- Closes the outer end of a valve's stem tube, carries one end of the bellows and holds the stem's guide bush.
- Datum: end face of the tube, z into the tube.
- Tube: stainless, 29 mm outside, 27.2 mm inside.
- Bellows: 26 mm outside, 15 mm inside, made of 0.08 mm diaphragms, starting at z = 5 mm.
- Guide bush: 15.04 mm where it is held. Its 17 mm collar stands against this part's outer face.
- Outside, the next part lies at z = -5 mm.
- Vacuum of 1e-9 mbar surrounds the bellows; room air fills it and must pass in and out as the stem moves 22.5 mm.
- Worst side load through the bush: 580 N, acting at z = 57 mm.
- Leak below 1e-9 mbar l/s, no crevices toward vacuum, 200 °C bake.
- Quantity: 400 a year.

Two very different welds meet here: a tube wall of 0.9 mm and bellows foil of 0.08 mm. The cap is turned from 304, so each gets an edge of its own.

For the bellows I leave a lip 0.4 mm thick and 1 mm long. A solid edge would draw the heat away from the foil. For the tube, a 3 mm rim lies flush with its outside, and a step 0.6 mm long centres the cap with 0.06 mm of play. The weld goes right through and melts that step, so no gap is left on the vacuum side.

The bush is pressed into a 15 mm bore, 7 mm long, with 0.04 mm of interference.

A 1.5 mm vent lets the bellows breathe. At 10.5 mm from the axis it passes between the bush's collar and the lip. The 1 mm recess inside the lip leads the air on to the bellows' bore.

CAD program (CadQuery, mm):

```python
"""Tube cap. The bellows is welded to its lip and breathes through the vent; the weld to the tube melts the step that centres it.

Here z runs into the tube from the cap's outer face; the tube's end face, the brief's datum, lies at z = 3.
"""

import cadquery as cq

WELD_LIP = 0.4
BELLOWS_D = 26
TUBE_D = 29
TUBE_ID = 27.2
CAP_T, CAP_RIM, CAP_STEP, VENT_D, VENT_R = 8, 3, 0.6, 1.5, 10.5
BUSH_D = 15


CAP_OUTSIDE = [(TUBE_D / 2, 0), (TUBE_D / 2, CAP_RIM), (TUBE_ID / 2 - 0.03, CAP_RIM), (TUBE_ID / 2 - 0.03, CAP_RIM + CAP_STEP),
               (BELLOWS_D / 2, CAP_RIM + CAP_STEP), (BELLOWS_D / 2, CAP_T)]
CAP_INSIDE = [(BUSH_D / 2, 0), (BUSH_D / 2, CAP_T - 1), (BELLOWS_D / 2 - WELD_LIP, CAP_T - 1), (BELLOWS_D / 2 - WELD_LIP, CAP_T)]

vent = cq.Workplane("XY").moveTo(VENT_R, 0).circle(VENT_D / 2).extrude(CAP_T)

cap = (
    cq.Workplane("XZ")
    .polyline(CAP_OUTSIDE + CAP_INSIDE[::-1])
    .close()
    .revolve(360, (0, 0, 0), (0, 1, 0))
    .cut(vent)
)

result = cap
```
